A welded tube guard protects the nose of a tracked carrier. On each side a level arm reaches out in front of the track, to push brushwood aside. This part is that arm.

Distances are from the machine's centreline:

- It starts at the outer face of an upright, 160 mm out. The upright is 20 mm square.
- With a 3 mm closing cap on its end, it finishes 535 mm out, the machine's full width.
- Two 20 mm square bars stand on it, centred 295 and 525 mm out. A sloping brace of the same section meets it from below at about 416 mm.
- Branches and glancing knocks: 200 N fore or aft at the tip.
- It lives in rain and mud.
- 200 a year, left and right alike.

The arm joins four other tubes of 20 mm, so the same section gives flush faces and simple welds: S235 tube, 20 x 20 x 1.5 mm. Fillets run across the joints; along the flush faces the weld fills the groove at the rounded corner.

Its length follows from its ends. From the upright's face at 160 mm to the cap's seat at 532 mm is 372 mm. Both ends are sawn square, so one piece serves left and right, and it needs no holes.

Taken alone as a cantilever, with no help from bars or brace, it sees 200 N x 372 mm / 583 mm³ = 128 MPa at the upright, a little over half of what S235 bears; the 583 mm³ allows for the tube's rounded corners. The bars and the brace lower that further.

CAD program (build123d, mm):

```python
"""Guard wing: the arm, stood on end. z runs along it from the cap's seat, 532 mm out, in to the upright."""

from build123d import *

LIGHT_TUBE = (20, 20, 1.5)
CAP_T = 3
NOSE_POST_Y = 150
GUARD_Y = 535


def box_section(w, h, wall):
    with BuildSketch() as section:
        RectangleRounded(w, h, 2 * wall)
        RectangleRounded(w - 2 * wall, h - 2 * wall, wall, mode=Mode.SUBTRACT)
    return section.sketch


BAR, GUARD_END = LIGHT_TUBE[0], GUARD_Y - CAP_T
GUARD_WING_L = GUARD_END - NOSE_POST_Y - BAR / 2
section = LIGHT_TUBE
length = GUARD_WING_L

with BuildPart() as tube:
    extrude(box_section(*section), length)

result = tube.part
```
